This part joins a bought swivel castor to the end of a welded suspension arm on a warehouse robot. Measure from the castor's swivel axis, with x toward the arm's pivot and y outboard.

- Below: the castor's top plate, 110 (x) x 135 (y) mm with 12 mm corner radii and 8 mm thick. It has four holes for M10 screws at x ±40, y ±52.5, and the screws come up from below.
- Above: the arm's upright 12 mm steel plate stands on the part from y -9 to +3, over 102 mm of its length. A 35 mm square steel tube lies beside it, from y +3 to +38, and runs from x -10 toward the pivot. Both are welded on.
- Load: 3,900 N upward at worst. The wheels trail by 35 mm and can swing to any side.
- Indoor use on dusty concrete.
- 800 a year.

The pad has to spread a castor's load into a narrow arm and give four screws a thread. With the wheels swung inboard, the load acts at y -35, which is 26 mm inside the upright plate. That bends the pad by 3,900 x 26 = 101 N m. Over the 102 mm welded length, a 12 mm plate sees about 41 MPa, which leaves S355 and its welds ample margin.

The 12 mm also gives M10 a full 1.2 diameters of thread, so no nuts are needed in the tight space beside the tube. S355 welds readily to the arm.

The outline copies the castor's plate, 110 x 135 with R12 corners, so the castor is backed to its edges. The blank is laser-cut flat. Its four M10 holes are tapped after welding, so that heat doesn't spoil the threads.

The model, in build123d:

```python
"""Castor pad."""

from build123d import *

SIDES = (-1, 1)
SLAB = 12
CASTOR_PLATE, CASTOR_HOLES = (110, 135), (80, 105)
CUT = Mode.SUBTRACT


def grid(pitch_x, pitch_y, x=0, y=0):
    """The four corners of a hole pattern."""
    return [(x + s * pitch_x / 2, y + t * pitch_y / 2) for s in SIDES for t in SIDES]


def holes(points, d):
    """Round holes in the sketch in hand."""
    with Locations(*points):
        Circle(d / 2, mode=CUT)


with BuildPart() as pad:
    with BuildSketch():
        RectangleRounded(*CASTOR_PLATE, 12)
        holes(grid(*CASTOR_HOLES), 10)
    extrude(amount=SLAB)

result = pad.part
```
